Design the central body of a 100 g slingshot-launched flying wing, 100 a year without tooling; stations run aft from the nose tip, heights up from the face of the 0.2 mm wear film under the belly. It takes a motor plate at station 13.8 on screws 8.8 mm from the shaft line (height 21) each way; a 24 mm wide tray at height 18.5, screwed at stations 21.5 and 81; wings against sides 26 mm apart, on tubes of 3 mm (station 60) and 2.5 mm (station 100) at height 21.4, with a 4.6 x 2.8 mm latch at station 72, its middle at height 22.1; and two 16 x 8 x 14.5 mm servos, their outputs at station 115.8, height 20.8, swept 10.5 degrees. A lid closes it above (M2 screw, station 38.5), a battery door below height 10, and behind station 78 a pod below height 16.8, screwed at stations 104.5 and 129.5. The door's front M2 screw stands at station 18, 4.5 mm left of the middle, with its insert's face at height 7. A nose cap meets the body at station 15, its lip reaching inside to station 17; the motor's cooling air leaves it through a recess in the body's top. The tray brings in a 23 mm wide board, its top at height 25 and its rear edge at station 100, and a battery socket whose pins hang down to height 11. The motor plate's lower screws pull forward with 30 N at launch.

The body must place many neighbours and weigh little, so I print it in PA12 with 0.8 mm walls. Rails, bosses and servo pockets then come in one piece, without a mould.

- Four bosses carry the motor plate. The lower two take 15 N each at launch and are tied into the side walls; a beam between them holds the battery door's front screw.
- Each servo lies in a shoulder whose outer face is square to the swept hinge line, so it can drive its elevon directly. Its pocket is open below, and the pod closes it.
- The front tube's seat is round and places the wings. The rear seat is a slot 0.6 mm longer fore and aft, so the tube can be bonded where a jig sets it.
- A window of 4.8 by 3.4 mm in each side takes the wing's latch.
- The lid's insert sits in a blind boss, which keeps rain out.

The model, in FreeCAD:

```python
"""Fuselage."""

import math
import FreeCAD as App
import Part
from FreeCAD import Vector

SIDES = (1, -1)
WALL = 0.8  # printed nylon shells
PLAY = 0.2  # on each side, between printed pieces that slide
FIT = 0.3  # in all, round a bought part in a printed seat
HALF_WIDTH, NOSE_JOINT, WAIST, TAIL_CORNER, TAIL_TIP = 13, 15, 112, 129.5, 136.5
TOP, TOP_FALLS_FROM, TOP_RADIUS = 34, 72, 230  # heights
BELLY, BOW_TO, BOW_RADIUS = 0.2, 27, 17  # the belly rises to the nose like a ski
UPSWEEP_FROM, UPSWEEP_RADIUS, UPSWEEP_ANGLE = 100, 30, 22
CORNER, TAIL_EDGE, RIM_CHAMFER = 4, 1.8, 0.3  # the upper edges sharpen toward the tail
RECESS_WIDTH, RECESS_LENGTH, RECESS_DEPTH, RECESS_DRAFT = 6.8, 14.5, 2.8, 25  # lets the motor's cooling air out
THRUST_Z = TOP - HALF_WIDTH
LIP_TO = 17
FIREWALL = 1
FIREWALL_SCREWS = 8.8
FIREWALL_BOSS_TO = 20
MOTOR_SEAT = 12.8
FIREWALL_BACK = MOTOR_SEAT + FIREWALL
HATCH_SCREW_AT = 38.5
OPENING_HALF = ((4, 42), (7.2, 45.2), (7.2, 74), (3.7, 92))
INSERT_D = 3
INSERT_HOLE_DEPTH = 3.5
INSERT_BOSS = 5.6
ROOT_X = 14
ROOT_TAIL = 112.5
HINGE_SWEEP = 10.5
WING_Z = 19  # the core's flat underside
JOINERS = ((60, 2, 3, 62), (100, 1.5, 2.5, 80))  # station, rod, sleeve, reach from the centreline
JOINER_RISE = 2.4
JOINER_SLOT = 0.6
LATCH_AT = 72
LATCH_RISE = (1.7, 4.5)
LATCH_PRONG = 1.3
LATCH_GAP = 2
ELEVON_NOSE = 1.8
HINGE_GAP = 0.8
SHOULDER_X, SHOULDER_V, SHOULDER_DEPTH, SHOULDER_RISE = 17.7, (-7.2, 15.1), 6.5, 1
SHOULDER_LINES, SHOULDER_LINES_FROM, SHOULDER_LINE_PITCH, SHOULDER_LINE = 9, -4, 2, (1, 0.15)  # stepped lines across its slope
HUB_BORE = 4.9
ELEVON_SERVO = (16, 8, 14.5, 4.3, 20, 3)
SERVO_LUG = 1
SERVO_PLAY = FIT / 2
SPLINE_D = 2.8
SERVO_TOP = -WALL - SERVO_PLAY
POD_FRONT = 78
POD_SEAM = 0.3
POD_SCREWS = ((9.9, 104.5), (-9.9, 104.5), (0, 129.5))
DOOR_Z = 10
DOOR_END = POD_FRONT - POD_SEAM
DOOR_SCREWS = ((-4.5, 18, 7), (0, DOOR_END, 3.6))
TRAY_Z = 18.5
TRAY_SPAN = (17.5, 87.7)
RAIL_X = 10.9
BEARING_X = 11.2
TRAY_SCREWS = ((9.3, 81), (-9.3, 81), (9.3, 21.5), (-9.3, 21.5))
BOARD_Z = 24.2
BOARD = 0.8
BOARD_SPAN = (26, 100)
SCREW_LENGTH = 4
SCREW_PILOT = 1.1
SCREW_HOLE = 1.6
SCREW_BOSS = 3.4
BT2 = (6.4, 7, 3.1)
BT2_PINS = 3.5
BT2_X = 2.7
BT2_Z = 14.5


def sin(angle):
    return math.sin(math.radians(angle))


def cos(angle):
    return math.cos(math.radians(angle))


def tan(angle):
    return math.tan(math.radians(angle))


INNER = HALF_WIDTH - WALL
HINGE_Z = WING_Z + ELEVON_NOSE
HINGE_AT = ROOT_TAIL + (SHOULDER_X - ROOT_X) * tan(HINGE_SWEEP) + (HINGE_GAP + ELEVON_NOSE) / cos(HINGE_SWEEP)
JOINER_Z = WING_Z + JOINER_RISE
SPLIT_Z = HINGE_Z - ELEVON_SERVO[1] / 2  # the pod's rim carries the elevon servos
BOARD_TOP = BOARD_Z + BOARD
FIREWALL_HOLES = [(i * FIREWALL_SCREWS, k * FIREWALL_SCREWS) for i in SIDES for k in SIDES]
LATCH_WIDTH = LATCH_GAP + 2 * LATCH_PRONG


def hinge(side):
    """The frame of an elevon's axis: x along it toward the right, y forward, origin on the shoulder's face."""
    return App.Placement(Vector(side * SHOULDER_X, -HINGE_AT, HINGE_Z), App.Rotation(Vector(0, 0, 1), -side * HINGE_SWEEP))


def block(x, station, z):
    size = [abs(b - a) for a, b in (x, station, z)]
    return Part.makeBox(*size, Vector(min(x), -max(station), min(z)))


def round_x(d, x, station, z):
    return Part.makeCylinder(d / 2, abs(x[1] - x[0]), Vector(min(x), -station, z), Vector(1, 0, 0))


def round_y(d, x, station, z):
    return Part.makeCylinder(d / 2, abs(station[1] - station[0]), Vector(x, -min(station), z), Vector(0, -1, 0))


def round_z(d, x, station, z):
    return Part.makeCylinder(d / 2, abs(z[1] - z[0]), Vector(x, -station, min(z)))


def slot_x(d, longer, x, station, z):
    """A round along x, drawn out fore and aft."""
    r, half = d / 2, longer / 2

    def at(y, up):
        return Vector(min(x), -station + y, z + up)

    edges = [
        Part.LineSegment(at(-half, -r), at(half, -r)).toShape(),
        Part.Arc(at(half, -r), at(half + r, 0), at(half, r)).toShape(),
        Part.LineSegment(at(half, r), at(-half, r)).toShape(),
        Part.Arc(at(-half, r), at(-half - r, 0), at(-half, -r)).toShape(),
    ]
    return Part.Face(Part.Wire(edges)).extrude(Vector(abs(x[1] - x[0]), 0, 0))


def about(middle, size):
    return (middle - size / 2, middle + size / 2)


def polygon(corners):
    return Part.Face(Part.makePolygon(corners + corners[:1]))


def rounded(corners, radii):
    """A closed wire through the corners, each with its own radius."""
    count = len(corners)
    ends = []
    for i, (p, r) in enumerate(zip(corners, radii)):
        if r == 0:
            ends.append((p, p, p))
            continue
        back = (corners[i - 1] - p).normalize()
        ahead = (corners[(i + 1) % count] - p).normalize()
        half = back.getAngle(ahead) / 2
        reach = r / math.tan(half)
        middle = p + (back + ahead).normalize() * (r / math.sin(half) - r)
        ends.append((p + back * reach, middle, p + ahead * reach))
    edges = []
    for i, (start, middle, end) in enumerate(ends):
        if radii[i]:
            edges.append(Part.Arc(start, middle, end).toShape())
        edges.append(Part.LineSegment(end, ends[(i + 1) % count][0]).toShape())
    return Part.Wire(edges)


def side_view(corners, y_at=0):
    """A face through (x, z) corners, across the fuselage."""
    return polygon([Vector(x, -y_at, z) for x, z in corners])


def profile(corners, x=0):
    """A face through (station, z) corners, along the fuselage."""
    return polygon([Vector(x, -s, z) for s, z in corners])


def plan(half, radius, z=0):
    """A symmetric outline from its right half, (x, station), with round corners."""
    corners = [Vector(-x, -s, z) for x, s in half] + [Vector(x, -s, z) for x, s in half[::-1]]
    return Part.Face(rounded(corners, [radius] * len(corners)))


def both_sides(shape):
    """A shape drawn in the right hinge's frame, set at that hinge and mirrored at the left one."""
    mirrored = shape.mirror(Vector(0, 0, 0), Vector(1, 0, 0))
    return [shape.transformed(hinge(1).toMatrix()), mirrored.transformed(hinge(-1).toMatrix())]


def top_z(station):
    return TOP - TOP_RADIUS + math.sqrt(TOP_RADIUS**2 - max(station - TOP_FALLS_FROM, 0) ** 2)


def belly_z(station):
    bow = BOW_RADIUS - math.sqrt(BOW_RADIUS**2 - max(BOW_TO - station, 0) ** 2)
    aft = max(station - UPSWEEP_FROM, 0)
    curve = min(aft, UPSWEEP_RADIUS * sin(UPSWEEP_ANGLE))
    rise = UPSWEEP_RADIUS - math.sqrt(UPSWEEP_RADIUS**2 - curve**2) + (aft - curve) * tan(UPSWEEP_ANGLE)
    return BELLY + bow + rise


def half_width(station):
    return HALF_WIDTH - max(station - WAIST, 0) * tan(HINGE_SWEEP)


def section(station, half, z0, z1, lower, upper):
    """A rectangle across the fuselage, with one radius below and one above."""
    corners = [Vector(x, -station, z) for x, z in ((-half, z0), (half, z0), (half, z1), (-half, z1))]
    return rounded(corners, [lower, lower, upper, upper])


def hull_section(station, inset):
    def square_to(line):
        return inset * math.hypot(1, (line(station + 0.01) - line(station - 0.01)) / 0.02)

    aft = min(max((station - TOP_FALLS_FROM) / (WAIST - TOP_FALLS_FROM), 0), 1)
    upper = CORNER + (TAIL_EDGE - CORNER) * aft
    return section(station, half_width(station) - inset, belly_z(station) + square_to(belly_z), top_z(station) - square_to(top_z), CORNER - inset, upper - inset)


def hull(inset=0):
    """The fuselage's body from the nose joint to the pointed tail, or the room that lies so far inside it."""
    bays = ((NOSE_JOINT, BOW_TO, 6), (BOW_TO, TOP_FALLS_FROM, 1), (TOP_FALLS_FROM, WAIST, 10), (WAIST, TAIL_TIP + 1, 3))
    slope = (TAIL_TIP - TAIL_CORNER) / half_width(TAIL_CORNER)
    tip = TAIL_TIP - inset * math.hypot(1, slope)
    lofts = []
    for front, rear, steps in bays:
        sections = [hull_section(front + (rear - front) * k / steps, inset) for k in range(steps + 1)]
        lofts.append(Part.makeLoft(sections, True, steps == 1, False, 8))
    body = lofts[0]
    for bay in lofts[1:]:
        body = body.fuse(bay)
    for side in SIDES:
        corner = [(0, -tip), (side * HALF_WIDTH, -tip + HALF_WIDTH * slope), (side * HALF_WIDTH, -TAIL_TIP - 2), (0, -TAIL_TIP - 2)]
        body = body.cut(polygon([Vector(x, y, 0) for x, y in corner]).extrude(Vector(0, 0, TOP)))
    return body.removeSplitter()


def shell():
    """Hull and shoulders with the servo pockets, before the belly pod is parted from them."""
    length, width, height, output, span, lug = ELEVON_SERVO
    front, rear = SHOULDER_V
    low, high = -width / 2 - WALL, width / 2 + SERVO_PLAY + WALL
    corners = [Vector(0, -front, low), Vector(0, -front, high + SHOULDER_RISE), Vector(0, -rear, high), Vector(0, -rear, low)]
    shoulder = Part.Face(rounded(corners, [0, 2, 1, 0])).extrude(Vector(-SHOULDER_DEPTH, 0, 0))
    for k in range(SHOULDER_LINES):
        v, (wide, deep) = SHOULDER_LINES_FROM + k * SHOULDER_LINE_PITCH, SHOULDER_LINE
        z = high + SHOULDER_RISE * (rear - v) / (rear - front)
        line = profile([(v, z - deep), (v + 1.6 * wide, z + deep), (v - 0.4 * wide, z + deep)])
        shoulder = shoulder.cut(line.extrude(Vector(-SHOULDER_DEPTH, 0, 0)))

    z = (-width / 2, width / 2 + SERVO_PLAY)
    pocket = block((SERVO_TOP - height - SERVO_PLAY, -WALL), about(length / 2 - output, length + 2 * SERVO_PLAY), z)
    pocket = pocket.fuse([
        block(about(SERVO_TOP - lug - SERVO_LUG / 2, SERVO_LUG + 2 * SERVO_PLAY), about(length / 2 - output, span + 2 * SERVO_PLAY), z),
        round_x(HUB_BORE, (-WALL, 1), 0, 0),  # packed with grease; backs up the servo's output under a knock
        block((-WALL, 1), about(0, SPLINE_D + 2 * PLAY), (z[0], 0)),  # the output's way in from below
    ]).removeSplitter()

    body = hull().cut(hull(WALL))
    for shape in both_sides(shoulder):
        body = body.fuse(shape)
    for shape in both_sides(pocket):
        body = body.cut(shape)
    return body.removeSplitter()


def recess(grow=0):
    """The room of the air recess: a ramp between sloping sides. Grown."""
    half, ramp = RECESS_WIDTH / 2 + grow / cos(RECESS_DRAFT), NOSE_JOINT + RECESS_LENGTH
    under = grow * math.hypot(1, RECESS_DEPTH / RECESS_LENGTH)
    deep = RECESS_DEPTH + under
    room = side_view([(half, TOP), (-half, TOP), (deep * tan(RECESS_DRAFT) - half, TOP - deep), (half - deep * tan(RECESS_DRAFT), TOP - deep)], NOSE_JOINT)
    room = room.extrude(Vector(0, -RECESS_LENGTH, 0))
    wedge = profile([(NOSE_JOINT, TOP - deep), (ramp, TOP - under), (ramp, TOP + 1), (NOSE_JOINT, TOP + 1)], -HALF_WIDTH)
    return room.common(wedge.extrude(Vector(2 * HALF_WIDTH, 0, 0)))


roof, (tray_front, tray_end) = TOP - WALL, TRAY_SPAN
(front_at, _, front_tube, _), (rear_at, _, rear_tube, _) = JOINERS

fuselage = shell()
fuselage = fuselage.cut(block(about(0, 50), (POD_FRONT - POD_SEAM, TAIL_TIP + 1), (-1, SPLIT_Z)))
fuselage = fuselage.cut(block(about(0, 50), (0, POD_FRONT), (-1, DOOR_Z)))
fuselage = fuselage.cut(Part.makeLoft([hull_section(NOSE_JOINT, WALL - RIM_CHAMFER), hull_section(NOSE_JOINT + 2 * RIM_CHAMFER, WALL)], True, True))
fuselage = fuselage.fuse(recess(WALL))
fuselage = fuselage.cut(recess())

# hatch opening, and the boss of its screw, blind to keep rain out
fuselage = fuselage.fuse(round_z(INSERT_BOSS, 0, HATCH_SCREW_AT, (TOP - INSERT_HOLE_DEPTH - WALL, roof + 0.1)))
fuselage = fuselage.cut(round_z(INSERT_D, 0, HATCH_SCREW_AT, (TOP - INSERT_HOLE_DEPTH, TOP)))
fuselage = fuselage.cut(plan(OPENING_HALF, 1, TOP).extrude(Vector(0, 0, -3)))

# The firewall stands on four bosses. The lower two take the launch; the beam between them holds the door's front end
added, removed = [], []
for x, z in FIREWALL_HOLES:
    tie = (LIP_TO + PLAY if z > 0 else NOSE_JOINT, FIREWALL_BOSS_TO)
    added.append(round_y(SCREW_BOSS, x, (FIREWALL_BACK, FIREWALL_BOSS_TO), THRUST_Z + z))
    added.append(block((x, math.copysign(INNER + 0.1, x)), tie, about(THRUST_Z + z, SCREW_BOSS - 1)))
    if z > 0:
        added.append(block(about(x, WALL), tie, (THRUST_Z + z, roof + 0.1)))
beam = (NOSE_JOINT, NOSE_JOINT + 1.5)
added.append(block(about(0, 2 * INNER + 0.2), beam, (DOOR_Z, THRUST_Z - FIREWALL_SCREWS + SCREW_BOSS / 2)))
added.append(block(about(0, 2 * FIREWALL_SCREWS), beam, (DOOR_Z - 2, DOOR_Z)))
removed.append(block(about(BT2_X, BT2[0]), beam, (BT2_Z - BT2_PINS - 2 * PLAY, BT2_Z)))  # the battery socket's pins pass here on the tray's way in
# takes the insert of a door screw from below; its hole is blind
x, station, z = DOOR_SCREWS[0]
added.append(round_z(INSERT_BOSS, x, station, (z, z + INSERT_HOLE_DEPTH + WALL)))
removed.append(round_z(INSERT_D, x, station, (z, z + INSERT_HOLE_DEPTH)))
for x, z in FIREWALL_HOLES:
    removed.append(round_y(SCREW_PILOT, x, (FIREWALL_BACK, FIREWALL_BACK + SCREW_LENGTH), THRUST_Z + z))
fuselage = fuselage.fuse(added).cut(removed)

added, removed = [], []
for side in SIDES:
    wall, skin = side * (INNER + 0.1), side * (HALF_WIDTH + 0.1)
    # rail and end stop of the tray; a ledge backs the board where plugs are pushed in from below
    added.append(block((side * RAIL_X, wall), (tray_front, tray_end + 1), (TRAY_Z - WALL, TRAY_Z)))
    added.append(block((side * RAIL_X, wall), (tray_end, tray_end + 1), (TRAY_Z, TRAY_Z + WALL + FIT)))
    added.append(block((side * (RAIL_X - PLAY), wall), (BOARD_SPAN[1] - 4, BOARD_SPAN[1]), (BOARD_TOP + PLAY, BOARD_TOP + PLAY + WALL)))
    # seats of the joiners' guide tubes, and the window of the wing's latch
    added.append(block((side * BEARING_X, wall), about(front_at, front_tube + 2 * WALL), (JOINER_Z - 0.4, JOINER_Z + front_tube / 2 + WALL)))
    added.append(slot_x(rear_tube + 2 * WALL, JOINER_SLOT, (side * BEARING_X, wall), rear_at, JOINER_Z))
    removed.append(block((side * (INNER - 0.1), skin), about(LATCH_AT, LATCH_WIDTH + PLAY), (WING_Z + LATCH_RISE[0] - FIT, WING_Z + LATCH_RISE[1] + FIT)))
# the front tube places the wings; the rear one is bonded in slots, on the pins of the jig that sets the wings' sleeves
removed.append(round_x(front_tube, about(0, 30), front_at, JOINER_Z))
removed.append(slot_x(rear_tube, JOINER_SLOT, about(0, 30), rear_at, JOINER_Z))
fuselage = fuselage.fuse(added).cut(removed)

# pads of the tray's screws
added, removed = [], []
for x, station in TRAY_SCREWS:
    added.append(round_z(SCREW_BOSS, x, station, (TRAY_Z - WALL, TRAY_Z)))
    added.append(block((x, math.copysign(INNER, x)), about(station, SCREW_BOSS), (TRAY_Z - WALL, TRAY_Z)))
    removed.append(round_z(SCREW_HOLE, x, station, (TRAY_Z - WALL, TRAY_Z)))
fuselage = fuselage.fuse(added).cut(removed)

# bosses of the pod's screws
added, removed = [], []
for x, station in POD_SCREWS:
    high = SPLIT_Z + SCREW_LENGTH + WALL if x else top_z(station) - WALL / 2
    added.append(round_z(SCREW_BOSS, x, station, (SPLIT_Z, high)))
    if x:
        added.append(block((x, math.copysign(INNER + 0.1, x)), about(station, SCREW_BOSS - 1), (SPLIT_Z, high)))
    removed.append(round_z(SCREW_PILOT, x, station, (SPLIT_Z, high if x else SPLIT_Z + SCREW_LENGTH)))
fuselage = fuselage.fuse(added).cut(removed)

result = fuselage.removeSplitter()
Part.show(result)
```
